- One half of a housing that measures four string currents. It hangs the housing on the upper lip of a 35 × 7.5 rail, EN 60715 (lip 1 thick).
- Datum: x along the rail from the housing's middle, y up from the rail's centreline, z out from its face. This half lies at y above 0.
- Insulated leads, up to 6 thick, run along y at x ±7.5 and ±27.5, z 23.
- A ferrite ring surrounds each: bore 9.6, outside 13.6, 8 long, centred on y 0. This half carries them.
- Circuit board 68 × 37 × 1.6, underside at z 10.8, centred on y 0.
- Connectors, 20.3 along y and 9 high, pass both ends at z 6.3.
- The other half has the same eyes, with their shoulders at y -4. It brings two pegs at x ±17.5, z 33, 2.2 thick where they enter this half.
- Housings stand side by side at 72 pitch.
- The leads are at up to 1,000 V; the housing must insulate and be flame-retardant.
- 8,000 a year.

Splitting the housing at y 0 puts everything that this half holds on one open side. Eyes, board room, peg sockets and rail hook all release along y, so a plain two-plate mould makes it without slides. The material is flame-retardant polycarbonate, with 1.5 mm walls and 0.5° of draft.

Each eye is a tube. Its outside, about 9.2 mm at the shoulder, carries the ferrite ring, a shoulder at y 4.2 sets the ring's place, and its 7 mm bore passes the lead. The tube also keeps a wall of insulation, over 1 mm thick, between lead and ring. Fired ferrite varies by about 2%, so a bore can be 9.4 mm and a length 8.2 mm: a 9.5 mm tube wouldn't take that ring, and shoulders 8 mm apart would keep the housing from shutting. This tube leaves the tightest ring 0.2 mm of play, and shoulders 4.2 mm from the split in both halves leave the longest ring 0.2 mm.

The board slides in between two ribs and the base's roof, and the draft narrows the gap to 1.88 mm at the far edge. A 1.6 mm board is made to ±10%, so it can be 1.76 mm thick; with the roof 0.3 mm lower the gap there would be 1.58 mm, and that board would jam. As it is, the thickest board has about 0.1 mm left for the moulding's own tolerance. The other half must match: its designer is asked to make the tubes 0.3 mm thinner outside, put the shoulders at y -4.2 and raise the base's roof by 0.3 mm, inside and out. Windows in both end walls let the connectors through to the next housing.

The hook is 44 mm wide and reaches 1.8 mm behind the lip, with a 1.3 mm slot for the 1 mm steel. The length is 71.9 mm, so neighbours at 72 mm don't crowd each other.

CAD program (build123d, mm):

```python
"""Sensor upper half. Its hook hangs on the upper lip of the rail, EN 60715."""

import math
from build123d import *

RAIL_W = 35
FOOT_SLOT = 1.3
FOOT_REACH = 1.8
FOOT_BACK = 4
MODULE = 18
HOLDER_WALL = 1.5
DRAFT = 0.5
RIB, ROOT = 1.2, 0.4  # inner walls, and the radius of inside corners
PLAY = 0.25
PEG_D = 2.4
CONTACT_Z = 25
CAGE_OPEN = 4
WIRE_Z = CONTACT_Z - CAGE_OPEN / 2
SENSOR_L, SENSOR_H, SENSOR_BASE, SENSOR_NOSE, SENSOR_D = 4 * MODULE, 41, 14.3, 23, 40  # the base's roof clears a board 1.76 thick
SENSOR_EYES, SENSOR_EYE_D, SENSOR_PAD, SENSOR_PAD_X = [-27.5, -7.5, 7.5, 27.5], 7, (4, 8, 0.4), 29
SENSOR_BEAM = 44
SENSOR_RIBS = [-17.5, 17.5]
SENSOR_PEG_Z = 33
CORE = (9.6, 13.6, 8)
TUBE_D, SHOULDER_Y = CORE[0] - 0.3, CORE[2] / 2 + 0.2  # a ring fired 2% small or long still fits
SENSOR_BOARD_Z = 10.8
SHROUD = (11.5, 20.3, 9)
SHROUD_Z = SENSOR_BOARD_Z - SHROUD[2] / 2
ON = (Align.CENTER, Align.CENTER, Align.MIN)


def span(x0, x1, y0, y1):
    """The corners of a rectangle between two pairs of limits."""
    (x0, x1), (y0, y1) = sorted((x0, x1)), sorted((y0, y1))
    return [(x0, y0), (x1, y0), (x1, y1), (x0, y1)]


def drafted(outline, depth, plane=Plane.YZ, angle=DRAFT):
    """A prism on an outline in the plane, with the mould's draft."""
    with BuildPart() as prism:
        with BuildSketch(plane):
            Polygon(*outline, align=None)
        extrude(amount=depth, dir=plane.z_dir)
        draft(prism.faces().filter_by(Axis(plane.location), reverse=True), neutral_plane=plane, angle=angle)
    return prism.part


def pocket(outline, depth, plane=Plane.YZ):
    """The core of a room in a moulding: it rounds the room's corners and the roots of its walls."""
    pull = Axis(plane.location)
    deeper = drafted(outline, depth + 1, plane)
    with BuildPart() as core:
        add(drafted(outline, depth, plane))
        fillet(core.faces().sort_by(pull)[-1].edges(), ROOT)
        add(deeper.fillet(ROOT + 0.1, deeper.edges().group_by(pull)[1].filter_by(lambda e: not e.is_interior)), mode=Mode.INTERSECT)
    return core.part


def roots(part, axis, level):
    """The inside corners where ribs and bosses stand on the wall that lies at this level."""
    return part.edges().filter_by_position(axis, level - 0.01, level + 0.01).filter_by(lambda e: e.is_interior)


def centred(wide, high, x=0, y=0):
    return span(x - wide / 2, x + wide / 2, y - high / 2, y + high / 2)


def drafted_pin(d, length):
    """A pin from its root at the origin along +x, with the mould's draft."""
    with BuildPart(Plane.YZ) as pin:
        Cone(d / 2, d / 2 - length * math.tan(math.radians(DRAFT)), length, align=ON)
    return pin.part


def upward(outline):
    """An outline in (x, z), for a prism on Plane.ZX."""
    return [(z, x) for x, z in outline]


def sensor_outside(side):
    """side: the end at which its face has the pad for a marker."""
    half = SENSOR_L / 2 - 0.05
    with BuildPart() as housing:
        add(drafted(upward(span(-half, half, 0, SENSOR_D)), SENSOR_NOSE / 2, Plane.ZX))
        chamfer(housing.edges().filter_by(lambda e: e.center().Z > SENSOR_D - 1 and e.center().Y > 1), 0.8)
        add(drafted(upward(span(-half, half, 0, SENSOR_BASE)), SENSOR_H / 2, Plane.ZX))
        add(drafted(upward(span(-half, half, -FOOT_BACK, HOLDER_WALL)), RAIL_W / 2 + 2, Plane.ZX))
        fillet(housing.edges().filter_by(Axis.X).filter_by(lambda e: e.is_interior and e.center().Z > 1), ROOT)
        wide, high, proud = SENSOR_PAD
        add(drafted(upward(centred(wide, 2 * proud, side * SENSOR_PAD_X, SENSOR_D)), high / 2, Plane.ZX))
    return housing.part


def sensor_half(recess, pad_side):
    """The half at +y. The board lies between two ribs and the base's roof; each eye is a tube that carries a core."""
    wall, half, nose = HOLDER_WALL, SENSOR_L / 2 - HOLDER_WALL, SENSOR_NOSE / 2
    seat = SENSOR_BOARD_Z - 0.15
    ribs = [(x + side * RIB / 2, z) for x in SENSOR_RIBS for side, z in ((-1, wall), (-1, seat), (1, seat), (1, wall))]
    with BuildPart() as housing:
        add(sensor_outside(pad_side))
        for top, depth in ((SENSOR_D, nose), (SENSOR_BASE + 0.05, SENSOR_H / 2)):
            add(pocket(upward([(-half, wall), *ribs, (half, wall), (half, top - wall), (-half, top - wall)]), depth - wall, Plane.ZX), mode=Mode.SUBTRACT)
        add(drafted(upward(span(-SENSOR_L, SENSOR_L, -FOOT_BACK - 1, 0.15)), recess, Plane.ZX), mode=Mode.SUBTRACT)
        for s in (-1, 1):  # windows for the bus
            add(drafted(upward(centred(4, SHROUD[2] + PLAY, s * SENSOR_L / 2, SHROUD_Z)), (SHROUD[1] + PLAY) / 2, Plane.ZX), mode=Mode.SUBTRACT)
        with Locations(*[(x, nose - wall, WIRE_Z) for x in SENSOR_EYES]):
            add(drafted_pin(TUBE_D, nose - wall), rotation=(0, 0, -90))
            add(drafted_pin(CORE[0] + 0.6, nose - wall - SHOULDER_Y), rotation=(0, 0, -90))
        fillet(roots(housing.part, Axis.Y, nose - wall).filter_by(lambda e: e.is_closed), ROOT)
        with Locations(*[(x, 0, WIRE_Z) for x in SENSOR_EYES]):
            add(drafted_pin(SENSOR_EYE_D, nose), rotation=(0, 0, 90), mode=Mode.SUBTRACT)
    return housing.part


room = SENSOR_NOSE / 2 - HOLDER_WALL
with BuildPart() as half:
    add(sensor_half(RAIL_W / 2, -1))
    add(drafted(span(-SENSOR_BEAM / 2, SENSOR_BEAM / 2, -FOOT_SLOT - HOLDER_WALL, -FOOT_SLOT), FOOT_REACH, Plane.XZ.offset(-RAIL_W / 2)))
    with Locations(*[(x, room, SENSOR_PEG_Z) for x in SENSOR_RIBS]):  # sockets for the pegs
        add(drafted_pin(PEG_D + 2.6, room), rotation=(0, 0, -90))
    with Locations(*[(x, 0, SENSOR_PEG_Z) for x in SENSOR_RIBS]):
        add(drafted_pin(PEG_D, room), rotation=(0, 0, 90), mode=Mode.SUBTRACT)

result = half.part
```
